- Lid of the gearbox that spins a floor robot's mop; it carries the motor and the spindle's upper bearing.
- Datum: spindle axis at the case's rim; x along the gears, heights from the rim, mm.
- Case walls, radius: 20 at the spindle, 13.8 at (21.6, 0), 12.9 at (34.1, -7.2), 13.2 at (45.9, -1.7).
- Case bosses for 2.2 screws: (-21.6, 0), (59.5, 4), (22, 15.4).
- Motor stands on top at (45.9, -1.7): boss Ø6.4, two M2.5 screws 17 apart.
- Ø2 gear pins at (21.6, 0) and (34.1, -7.2) end at 0.8. Their gears' tops are at -3.7 and -0.8.
- Bearing 8 × 16 × 5, from 24.8 to 29.8. Below it the spindle turns with radius 9.
- A knocked mop loads this bearing sideways with 5 N.
- Robot's roof: 38 above the rim. Splashes.
- 600,000 a year.

The upper bearing sits almost 25 mm above the rim, so the lid is a 1.8 mm plate with a tower on it. PC-ABS gives the stiffness, and plate and tower come out of one mould with a flat parting and no slide.

The tower tapers from 11.6 mm radius at the foot to about 10 mm at the top, and inside it clears the spindle by 0.4 mm or more. Its seat is 15.96 mm across, straight for 2.6 mm and wider below that, so the bearing enters easily and then grips. The top is closed, which keeps splashes out of the gears.

Under the plate, two bosses end 0.15 mm above the gears and stop them climbing their pins. Blind 2.04 mm bores steady the pins' ends.

The motor's screws need 2.5 mm under their heads, more than the plate's thickness, so each gets a local 5 mm pad on the underside. A thicker plate all over would only sink and cool slowly.

The model, in build123d:

```python
"""Mop lid. Heights here count from the floor under the robot; the case's rim is at 37.2."""

import math
from build123d import *

DRAFT = 1
SIDES = (1, -1)  # left, right
CLEAR_S = 2.5
BOSS_S = 4.8
PIN = 2
GRIP = 2.6
MOTOR_GRIP = 2.5  # under the head of a motor's M2.5 screw, which goes as far again into the motor
MOTOR_PINION = (0.5, 12)
STEP_GEAR_1, STEP_GEAR_2 = ((0.5, 40), (0.6, 12)), ((0.6, 36), (0.8, 12))
MOP_GEAR = (0.8, 42)
BOX_RIM = 37.2
BOX_TOP = 39
GEAR_2_Z = 33.5
GEAR_1_Z = 36.4
MOP_LID_SCREWS = [(-21.6, 0), (59.5, 4), (22, 15.4)]
CROWN_Z = 60


def polar(r, angle, at=(0, 0)):
    return at[0] + r * math.cos(math.radians(angle)), at[1] + r * math.sin(math.radians(angle))


def bearing_of(a, b):
    return math.degrees(math.atan2(b[1] - a[1], b[0] - a[0]))


def centres(a, b):
    """Centre distance of two gears."""
    return a[0] * (a[1] + b[1]) / 2


def tip(gear):
    return gear[0] * (gear[1] / 2 + 1)


ORIGIN = (0, 0)
STAGE_1, STAGE_2 = centres(MOTOR_PINION, STEP_GEAR_1[0]), centres(STEP_GEAR_1[1], STEP_GEAR_2[0])
MOP_PIN_2 = (centres(STEP_GEAR_2[1], MOP_GEAR), 0)
MOP_PIN_1 = polar(STAGE_2, -30, MOP_PIN_2)
MOP_MOTOR = polar(STAGE_1, 25, MOP_PIN_1)


def outline(*corners, r=0):
    """A polygon; each corner is rounded by its third number, or by r."""
    with BuildSketch() as sketch:
        Polygon(*[c[:2] for c in corners], align=None)
        for corner in corners:
            if radius := corner[2] if len(corner) > 2 else r:
                fillet(sketch.vertices().sort_by_distance((*corner[:2], 0))[0], radius)
    return sketch.face()


def disc(r, at=ORIGIN):
    return Face(Wire.make_circle(r, Plane(origin=(*at, 0))))


def merged(first, *others, less=(), within=None):
    with BuildSketch() as sketch:
        add([first, *others])
        if less:
            add(list(less), mode=Mode.SUBTRACT)
        if within:
            add(within, mode=Mode.INTERSECT)
    return sketch.faces().sort_by(SortBy.AREA)[-1]


def prism(face, z0, z1, draft=DRAFT, plane=Plane.XY):
    """The sketch at z0, extruded to z1; it narrows on the way by the draft."""
    way = Vector(0, 0, z1 - z0)
    solid = Solid.extrude(face.moved(Pos(0, 0, z0)), way)
    if draft:
        flanks = [f for f in solid.faces() if f.bounding_box().size.Z > abs(z1 - z0) / 2]
        solid = solid.draft(flanks, Plane(origin=(0, 0, z0), z_dir=way), draft)
    return solid.moved(plane.location)


def pad(face, z0, z1, draft=DRAFT, plane=Plane.XY, mode=Mode.ADD):
    add([prism(f, z0, z1, draft, plane) for f in (face if isinstance(face, list) else [face])], mode=mode)


def pocket(face, z0, z1, draft=DRAFT, plane=Plane.XY):
    pad(face, z0, z1, draft, plane, Mode.SUBTRACT)


def boss(points, d, z0, z1, draft=DRAFT, plane=Plane.XY):
    pad([disc(d / 2, p) for p in points], z0, z1, draft, plane)


def bore(points, d, z0, z1, draft=0, plane=Plane.XY):
    pocket([disc(d / 2, p) for p in points], z0, z1, draft, plane)


def spun(*profile, at=ORIGIN, angle=360):
    """Corners (r, z, rounding) revolved about the upright through at."""
    return Solid.revolve(outline(*profile).moved(Plane.XZ.location), angle, Axis.Z).moved(Pos(*at))


def turned(*profile, at=ORIGIN, mode=Mode.ADD):
    add(spun(*profile, at=at), mode=mode)


def motor_face(at, toward, face, back, heads, apart=17, pilot=6.5, screw=2.7):
    """Holes for a motor's boss and its two screws, which stand square to the first gear, on pads that reach to their heads."""
    if heads != back:
        boss(motor_screws(at, toward, apart), 5, back, heads, 0)
    bore([at], pilot, face, back)
    bore(motor_screws(at, toward, apart), screw, face, heads)


def motor_screws(at, toward, apart=17):
    return [polar(apart / 2, bearing_of(at, toward) + s * 90, at) for s in SIDES]


def tray_lid(circles, ears, z0, z1, *more):
    pad(merged(*[disc(c[2] - 0.2, c[:2]) for c in circles], *[disc(BOSS_S / 2 + 0.2, p) for p in ears], *more), z0, z1, 0)
    bore(ears, CLEAR_S, z0, z1)


def round_gear(at, gear):
    return (*at, tip(gear) + 2.4)


def gear_keepers(first, second, motor):
    """Bosses over the step gears, and the motor's holes."""
    boss([first], 4.4, BOX_RIM, GEAR_1_Z + 0.15, 0)
    boss([second], 4.4, BOX_RIM, GEAR_2_Z + 0.15)
    bore([first, second], PIN + 0.04, GEAR_2_Z, BOX_TOP - 0.9)
    motor_face(motor, first, BOX_TOP, BOX_RIM, BOX_TOP - MOTOR_GRIP)


MOP_BEARING_Z = (21.2, CROWN_Z + 2)


def mop_circles():
    return [round_gear(ORIGIN, MOP_GEAR), round_gear(MOP_PIN_2, STEP_GEAR_2[0]), round_gear(MOP_PIN_1, STEP_GEAR_1[0]), (*MOP_MOTOR, 13.2)]


z = MOP_BEARING_Z[1]
with BuildPart() as lid:
    tray_lid(mop_circles(), MOP_LID_SCREWS, BOX_RIM, BOX_TOP)
    turned((0, BOX_TOP), (11.6, BOX_TOP), (11.2, z + 0.5), (10, z + 1.5), (9.9, z + 7), (0, z + 7))
    turned((0, BOX_RIM), (9.8, BOX_RIM), (9.4, z - 0.2), (8.03, z + 0.5), (7.98, z + 5 - GRIP), (7.98, z + 5), (6.6, z + 5), (6.5, z + 5.5), (0, z + 5.5), mode=Mode.SUBTRACT)  # seat of the 688 bearing
    gear_keepers(MOP_PIN_1, MOP_PIN_2, MOP_MOTOR)

result = lid.part
```
